In a laser head, one block must hold shaft seal, window drawer and lens on the beam axis, above a belt pulley.

Origin: beam axis at the head's underside; z up, x rearward. The floor's top is z = 10, with M3 screws from below at x = −10 and 4, y = ±29, and 3 mm pins at (−3, ±29). The pulley is Ø42, its top at z = 31; the belt leaves rearward and a sensor watches from the front. A Ø16 hollow shaft ends at z = 44; its seal is 16 × 24 × 7.

The 28 × 9 drawer slides in from the front at z = 52. Under its window a PTFE shoe, Ø12 inside and Ø15.4 outside, slides on the slot's floor and seals the air in. The Ø20 lens has its lower face at z = 64.4. Its clamp (M3, y = ±15) and a board's 20 mm pillars (M3 at (−16, ±17) and (6, −25)) sit at z = 70.

Air at 6 bar arrives from above and must enter between seal and window. Room: x −23 to 16.5, y ±37, less the front corners: the head's box, lowered over the block, is rounded there inside to R30 about (−2, ±7). 40 a year.

Seal, window and lens share one axis, so I keep them in one milled 6061 block, 36 × 66 × 60, instead of stacking plates. Its upright edges are rounded to R8: the front ones then reach √(11² + 18²) + 8 = 29.1 from (−2, ±7), which clears the box's R30 by 0.9 mm.

A tunnel 46 wide and 22 high straddles the pulley with 2 mm at each side and 1 above. It is open front and rear for sensor and belt, and leaves 10 mm legs for screws and pins.

The air pushes the seal down with 0.6 × π/4 × (24² − 16²) = 151 N. A press fit alone should not hold that, so a groove below the seat takes a circlip. The entry there is Ø25, and the seal passes through it.

The drawer's slot has 28.2 of flat and round ends, so a cutter can mill it from both sides. The front cut goes 30 deep, so that the two meet at x = 9, behind the shoe, and leave no step under its seal. Its front edge is bevelled.

Air drops from an M5 port at y = 27, over 6 mm clear of the slot, then crosses at z = 44.5. That drilling's outer end is plugged.

CAD program (CadQuery, mm):

```python
"""Optics block."""

import cadquery as cq

PITCH = {3: 0.5, 5: 0.8}
LEAD_IN = 0.5
SLIP = 0.03
LID_T = 6
SPIGOT = 4
WINDOW_Z = 52
DRAWER = (28, 9)
SHOE_BORE = 12
OPTIC_D = 20
OPTIC_SEAT = 5.6
APERTURE = 15
OPTICS_X, OPTICS_W, OPTICS_TOP, TUNNEL = (-21, 15), 66, 70, (46, 32)
OPTICS_FEET, OPTICS_DOWELS = [(x, y) for x in (-10, 4) for y in (-29, 29)], [(-3, -29), (-3, 29)]
GAS_Y = 27
GAS_Z = 44.5
CLAMP_SCREWS = 15
BOARD_SCREWS = [(-16, -17), (-16, 17), (6, -25)]
NECK = 16
NECK_SEAL = (24, 7)
SEAL_CLIP, SEAL_CLIP_GROOVE, SEAL_CLIP_EDGE, SEAL_PLAY = (25, 1.2), (26.2, 1.3), 1.8, 0.2  # DIN 472

HEAD_FLOOR = LID_T + SPIGOT
DRAWER_SLOT, DRAWER_LEAD_IN = (sum(DRAWER) + 0.4, DRAWER[1] + 0.2), 1
SEAL_CLIP_Z = TUNNEL[1] + SEAL_CLIP_EDGE
SEAL_SEAT_Z = SEAL_CLIP_Z + SEAL_CLIP_GROOVE[1]

LENGTH = OPTICS_X[1] - OPTICS_X[0]
TOP = cq.Workplane("XY", origin=(0, 0, OPTICS_TOP))
# seen from below, y is mirrored; the feet and dowels are symmetric in y
FLOOR = cq.Workplane(cq.Plane(origin=(0, 0, HEAD_FLOOR), xDir=(1, 0, 0), normal=(0, 0, -1)))
SIDE = cq.Workplane("ZX", origin=(0, OPTICS_W / 2, GAS_Z))


def drilled(body, d, depth, face, points):
    return body.copyWorkplane(face).pushPoints(points).hole(d, depth)


def tapped(body, m, depth, face, points):
    """A blind thread, with its core hole two pitches deeper."""
    body = drilled(body, m, depth, face, points)
    return drilled(body, round(m - PITCH[m], 1), depth + 2 * PITCH[m], face, points)


def reamed(body, d, depth, face, points):
    """A blind H7 hole, drilled 1 deeper."""
    body = body.copyWorkplane(face).pushPoints(points).cskHole(d, d + 2 * LEAD_IN, 90, depth)
    return drilled(body, d - 0.2, depth + 1, face, points)


def optics_bore():
    """The stepped bore on the optical axis, from the tunnel's roof to the top."""
    clip, groove, seal = SEAL_CLIP[0] / 2, SEAL_CLIP_GROOVE[0] / 2, NECK_SEAL[0] / 2
    neck, shoe = NECK / 2 + 1, SHOE_BORE / 2
    aperture, optic = APERTURE / 2, (OPTIC_D + 0.1) / 2
    seal_end = SEAL_SEAT_Z + SEAL_PLAY + NECK_SEAL[1]
    neck_end = GAS_Z + 1.5
    profile = [
        (0, TUNNEL[1]),
        (clip + LEAD_IN, TUNNEL[1]),
        (clip, TUNNEL[1] + LEAD_IN),
        (clip, SEAL_CLIP_Z),
        (groove, SEAL_CLIP_Z),  # a circlip backs the seal against the gas
        (groove, SEAL_SEAT_Z),
        (seal + LEAD_IN, SEAL_SEAT_Z),
        (seal, SEAL_SEAT_Z + LEAD_IN),
        (seal, seal_end),
        (neck, seal_end),
        (neck, neck_end),
        (shoe, neck_end),
        (shoe, WINDOW_Z),
        (aperture, WINDOW_Z),
        (aperture, OPTICS_TOP - OPTIC_SEAT),
        (optic, OPTICS_TOP - OPTIC_SEAT),
        (optic, OPTICS_TOP - LEAD_IN),
        (optic + LEAD_IN, OPTICS_TOP),
        (0, OPTICS_TOP),
    ]
    return cq.Workplane("XZ").polyline(profile).close().revolve(360, (0, 0), (0, 1))


# bridges the spindle's pulley; holds the gas seal, the window drawer and the lens
block = (
    cq.Workplane("XY", origin=(OPTICS_X[0], 0, HEAD_FLOOR))
    .box(LENGTH, OPTICS_W, OPTICS_TOP - HEAD_FLOOR, centered=(False, True, False))
    .edges("|Z")
    .fillet(8)
)
tunnel = cq.Workplane("XY", origin=(OPTICS_X[0], 0, HEAD_FLOOR)).box(
    LENGTH, TUNNEL[0], TUNNEL[1] - HEAD_FLOOR, centered=(False, True, False)
)
drawer = cq.Workplane("YZ", origin=(OPTICS_X[0], 0, WINDOW_Z)).slot2D(*DRAWER_SLOT).extrude(LENGTH)
block = block.cut(tunnel).cut(drawer)

drawer_mouth = cq.selectors.BoxSelector(
    (OPTICS_X[0] - 1, -DRAWER_SLOT[0] / 2 - 1, WINDOW_Z - DRAWER_SLOT[1]),
    (OPTICS_X[0] + 1, DRAWER_SLOT[0] / 2 + 1, WINDOW_Z + DRAWER_SLOT[1]),
)
block = block.faces("<X").edges(drawer_mouth).chamfer(DRAWER_LEAD_IN)  # eases the window's shoe in
block = block.cut(optics_bore())

block = tapped(block, 3, 7, FLOOR, OPTICS_FEET)
block = reamed(block, 3 + SLIP, 4.5, FLOOR, OPTICS_DOWELS)
block = tapped(block, 3, 7.5, TOP, BOARD_SCREWS + [(0, -CLAMP_SCREWS), (0, CLAMP_SCREWS)])

block = tapped(block, 5, 6, TOP, [(0, GAS_Y)])  # the gas goes down, then across to under the window
block = drilled(block, 3.3, OPTICS_TOP - GAS_Z + 2, TOP, [(0, GAS_Y)])
block = drilled(block, 2.5, OPTICS_W / 2, SIDE, [(0, 0)])
block = drilled(block, 3, 4, SIDE, [(0, 0)])

result = block
```
